- Raised cover piece at the front of a robot's lid; it holds the emergency stop button.
- Datum: robot axis, front −y, heights from the floor.
- It hangs from the lid's rim at height 1,004. The rim is 201.8 in outer radius and 3 thick, and the two must look like one piece.
- Behind it is a shell of 202 outer radius, cut away for it.
- Button: 22.3 panel hole at height 968, mounting face at y −202, panel about 3 thick, red head Ø36. The head should sit partly sheltered.
- Worst load: a 100 N slap on the button.
- Room: heights 900 to 1,015, 150 to each side, out to radius 235.
- Wiped with disinfectant. 300 a year.

The sideways recess for the button rules out forming this in one with the lid, which leaves its mould upward. I mould the brow alone in ABS, in a plain two-plate tool that opens to the front, then bond it to the lid and paint both together. That alone would leave the lid's colour behind the red head, where ISO 13850 asks for yellow, so the recess is masked off and painted yellow last.

The face is about 3 mm thick, the foot 4 and the side walls about 4.5. The face flares from the rim out to about 22 mm proud of the shell at its foot, and the button sits in a conical recess that opens from 47 mm. Most inside corners have 1.5 mm radii, and the outer rim is rounded by 5 mm; the side and foot walls are thick there, as is the lip's root at about 5 mm, and both places may sink slightly.

A curved lip, 10 mm high and 28° to each side, fits inside the lid's rim with 0.2 mm for glue. It is about 194 mm long. The slap acts 41 mm below its middle, so the joint sees 100 × 41 × 6/(194 × 10²) = 1.3 MPa, which a structural adhesive carries.

CAD program (build123d, mm):

```python
"""Brow. It carries the stop button. Its lip is bonded inside the deck's rim; the joint is filled, and both are painted as one."""

import functools
from math import hypot
from build123d import *

WALL = 3  # formed and moulded covers
INSIDE_ROUND = WALL / 2  # where the walls of a moulding meet
BODY_R = 202
BUTTON_HOLE = 22.3  # IEC 60947-5-1 mounting hole
DECK_Z, DECK_TOP, DECK_ROUND = 1004, 1024, 8
DISH_R = 152
DISH_STEP_R = 134
DISH_SLOPE = 7
DISH_Z = 1004
UPSTAND_R = 98
UPSTAND_TOP = 1014
BROW_Z = 912
BROW_R = 228
BROW_KNEE = (202.5, 988)
BROW_ROUND = 5
BROW_FOOT_X, BROW_WAIST_X, BROW_FLARE_X, BROW_CORNER, BROW_FLARE = 87, 104, 142, 16, 26
BROW_LIP_ANGLE, BROW_LIP_H, BROW_LIP_R = 28, 10, (195, 198.6)  # its lap inside the deck, with 0.2 for glue
BROW_BACK_R = BODY_R - WALL - 0.2  # its side walls end here
STOP_Z, STOP_RECESS_D, STOP_FLOOR_D, STOP_FLOOR_Y = 968, 57, 47, -202
UP = (0, 0, 1)
FRONT = (0, -1, 0)
ON_FLOOR = (Align.CENTER, Align.CENTER, Align.MIN)
HANGING = (Align.CENTER, Align.CENTER, Align.MAX)


def spot(x, y, z, way=UP):
    """A place on a face whose outward normal is way: holes go in from it, and a screw's head bears on it."""
    return Location(Plane((x, y, z), z_dir=way))


def outline(*points, plane=Plane.XY):
    """A closed sketch through (x, y) corners; a third size rounds that corner, or chamfers it if negative."""
    with BuildSketch(plane) as sketch:
        Polygon(*[p[:2] for p in points], align=None)
        for x, y, size in (p for p in points if len(p) > 2):
            corner = sketch.vertices().sort_by_distance((x, y, 0))[0]
            fillet(corner, size) if size > 0 else chamfer(corner, -size)
    return sketch.sketch


def profile(*points):
    """A half section (radius, z), to revolve about Z."""
    return outline(*points, plane=Plane.XZ)


def mirrored(points):
    """The corners of one half of an outline, followed by those of its mirror image."""
    return [*points, *[(-p[0], *p[1:]) for p in reversed(points)]]


def rod(d, z0, z1, at=(0, 0), mode=Mode.ADD):
    with Locations((*at, z0)):
        Cylinder(d / 2, z1 - z0, align=ON_FLOOR, mode=mode)


def drill(places, d, depth):
    with Locations(*places):
        Cylinder(d / 2, depth, align=HANGING, mode=Mode.SUBTRACT)


def spun(half, inset=0):
    """The solid of revolution of a cover's outer half section, or the room inside its wall."""
    with BuildPart() as body:
        with BuildSketch(Plane.XZ):
            add(outline(*mirrored(half)))
            if inset:
                offset(amount=-inset)
            split(bisect_by=Plane.YZ)
        revolve(axis=Axis.Z)
    return body.part


def brow_outline(grow=0):
    """The brow seen from the front, up into the deck's rim."""
    half = [(BROW_FOOT_X + grow, BROW_Z - grow, BROW_CORNER + grow), (BROW_WAIST_X + grow, DECK_Z - 5 - grow, BROW_FLARE - grow), (BROW_FLARE_X + grow, DECK_Z + 3 - grow), (BROW_FLARE_X + grow, DECK_Z + 8)]
    return outline(*mirrored(half), plane=Plane.XZ)


@functools.cache
def deck_body(inset=0):
    """The lid as a solid of revolution: the upstand and the stepped dish round the neck, the rim, and the flare that the brow is cut from."""
    step = (DECK_TOP + DISH_Z) / 2
    dish = [(DISH_R, DECK_TOP, 6), (DISH_R - DISH_SLOPE, step, 4), (DISH_STEP_R, step, 6), (DISH_STEP_R - DISH_SLOPE, DISH_Z, 4), (UPSTAND_R + DISH_SLOPE, DISH_Z, 4), (UPSTAND_R, UPSTAND_TOP, 5)]
    with BuildPart() as body:
        add(Rot(0, 0, 90) * spun([(BROW_R, BROW_Z - 15), (*BROW_KNEE, 120), (BODY_R - 1, DECK_TOP, DECK_ROUND), *dish], inset))
    return body.part


def tapered(shape, back, front):
    """Lofts a front view from the grown outline at y = -100 to the one at y = -240."""
    with BuildPart() as body:
        loft([Pos(0, -100, 0) * shape(back), Pos(0, -240, 0) * shape(front)], ruled=True)
    return body.part


def brow_room(inset):
    """The hollow behind the brow."""
    def shape(grow):
        return outline(*mirrored([(BROW_FOOT_X + grow, BROW_Z - grow, BROW_CORNER + grow), (BROW_WAIST_X + 2 + grow, DECK_Z + 6)]), plane=Plane.XZ)
    return tapered(shape, 2 - inset, -1 - inset)


def stop_recess(grow=0):
    with BuildPart() as recess:
        with Locations(spot(0, STOP_FLOOR_Y + grow, STOP_Z, FRONT)):
            Cone(STOP_FLOOR_D / 2 + grow * 0.7, STOP_FLOOR_D / 2 + grow + STOP_RECESS_D - STOP_FLOOR_D, 26 + grow, align=ON_FLOOR)
        fillet(recess.edges().sort_by(Axis.Y)[-1], INSIDE_ROUND + grow)
    return recess.part


def deck_room(inset):
    """The room behind the brow's walls, with its corners rounded."""
    with BuildPart() as room:
        add(deck_body(inset))
        add(brow_room(inset + 1), mode=Mode.INTERSECT)
        fillet([e for e in room.edges(Select.NEW) if hypot(e.position_at(0.5).X, e.position_at(0.5).Y) > BROW_LIP_R[0] and e.center().Z < DECK_Z + WALL], INSIDE_ROUND)
        rod(2 * BROW_BACK_R, BROW_Z - 20, DECK_TOP)
        add(stop_recess(inset), mode=Mode.SUBTRACT)
        fillet(room.edges(Select.NEW), INSIDE_ROUND)
    return room.part


(back, lap), top = BROW_LIP_R, DECK_Z + BROW_LIP_H
lip = profile((back, DECK_Z - WALL), (BODY_R - 1, DECK_Z - 2 * WALL), (BODY_R - 1, DECK_Z), (lap, DECK_Z), (lap - 0.4, top), (back, top - 0.5))
with BuildPart() as brow:
    add(deck_body())
    add(tapered(brow_outline, 2, -1), mode=Mode.INTERSECT)
    rim = [e for e in brow.edges() if hypot(e.position_at(0.5).X, e.position_at(0.5).Y) > BODY_R - 1 and e.geom_type != GeomType.CIRCLE or e.center().Z < BROW_Z + 2 and e.center().Y < -BODY_R]
    fillet([e for e in rim if e.center().Z < DECK_Z], BROW_ROUND)
    split(bisect_by=Plane.XY.offset(DECK_Z), keep=Keep.BOTTOM)
    add(deck_room(WALL), mode=Mode.SUBTRACT)
    revolve(Rot(0, 0, -90 - BROW_LIP_ANGLE) * lip, Axis.Z, 2 * BROW_LIP_ANGLE)
    fillet(brow.edges(Select.NEW).filter_by(GeomType.CIRCLE).sort_by(Axis.Z)[0], INSIDE_ROUND)  # under the lip
    add(stop_recess(), mode=Mode.SUBTRACT)
    drill([spot(0, STOP_FLOOR_Y, STOP_Z, FRONT)], BUTTON_HOLE, 2 * WALL)

result = brow.part
```
